- Carries three M8 panel connectors beside a linear slide, where the sensor leads end and the cabinet's cables plug in from above.
- Datum: the base's side face, and the machine bed at height 0.
- The side face has a T-slot 8.5 high for M3 nuts.
- Each connector needs an 8.2 hole in a panel up to 2 thick. Its flange, 11 across, seats from below and its nut, 10 across flats, from above. With its sleeve and lead it hangs 14 mm under its seat, and its face stands 11 above the seat.
- Leads arrive along the base, 4 mm above the bed.
- Pushing a plug home presses down with about 50 N.
- The carriage's wings pass above 53, out to 1.5 from the side face.
- One is needed per slide, 600 a year.

Plugs from above call for a level shelf, and the T-slot for an upright foot: one bend in 1.2 mm DC01 gives both. The blank is laser cut and the finished angle zinc plated.

The shelf's top is 29 high. The connectors' sleeves then end nearly 14 mm above the bed, which leaves the leads room to turn upward. Above, the connectors stay well below the carriage.

The three holes are 18 apart, so at least 6 mm is left between neighbouring nuts. They stand 11.7 from the wall on a shelf 20.5 deep, which clears the flanges on both sides. A plug's 50 N bends the shelf at its root by at most 50 × 11.7 = 585 N mm. An outer plug stands 10 mm from the shelf's end, so with a spread of 45° about 22 mm of the root carries it. That is 585 / (22 × 1.2² / 6) = 111 MPa, below the 140 MPa taken as DC01's lowest yield, so it needs no gusset.

The foot reaches down past the T-slot. Two 3.4 holes, 44 apart, sit outside the outer connectors' centres. The free corners are rounded by 2 mm, since hands work here.

The part in CadQuery (millimetres):

```python
"""Socket bracket. An angle: its foot lies on z = 0, its shelf carries the three sockets.

z = 0 is the base's side face and y is the height above the machine bed, so LEFT points up here, and UP out from the base.
"""

import cadquery as cq

CLEAR = {3: 3.4, 4: 4.5, 5: 5.5, 6: 6.6}
BASE_W = 134
SLOT_Z = (8.5, 27.5)
SHEET_T, SHEET_R = 1.2, 1.2
BRACKET_T = 5
BRACKET_R = 2
SENSOR_W = 13.4
BEAM_Y = BASE_W / 2 + BRACKET_T + SENSOR_W / 2
SHELF_X, SHELF_L, SHELF_Z, SHELF_OUT, SHELF_SCREW_PITCH = 1452, 56, (3, 29), 20.5, 44
SOCKET_PITCH, SOCKET_HOLE = 18, 8.2  # male M8 panel connectors, IEC 61076-2-104, for the cabinet's angled female cordsets
SOCKET_X = [SHELF_X + i * SOCKET_PITCH for i in (-1, 0, 1)]

BEND = SHEET_R + SHEET_T

low, top = SHELF_Z
bracket = (
    cq.Workplane("YZ")
    .moveTo(low, 0)
    .lineTo(top - BEND, 0)
    .tangentArcPoint((top, BEND), relative=False)
    .lineTo(top, SHELF_OUT)
    .lineTo(top - SHEET_T, SHELF_OUT)
    .lineTo(top - SHEET_T, BEND)
    .tangentArcPoint((top - BEND, SHEET_T), relative=False)
    .lineTo(low, SHEET_T)
    .close()
    .extrude(SHELF_L / 2, both=True)
    .edges("(|Z and <Y) or (|Y and >Z)")
    .fillet(BRACKET_R)
)
screws = (
    cq.Workplane("XY")
    .pushPoints([(s * SHELF_SCREW_PITCH / 2, SLOT_Z[0]) for s in (1, -1)])
    .circle(CLEAR[3] / 2)
    .extrude(SHEET_T)
)
sockets = (
    cq.Workplane("XZ", origin=(0, top, BEAM_Y - BASE_W / 2))
    .pushPoints([(x - SHELF_X, 0) for x in SOCKET_X])
    .circle(SOCKET_HOLE / 2)
    .extrude(SHEET_T)
)

result = bracket.cut(screws).cut(sockets)
```
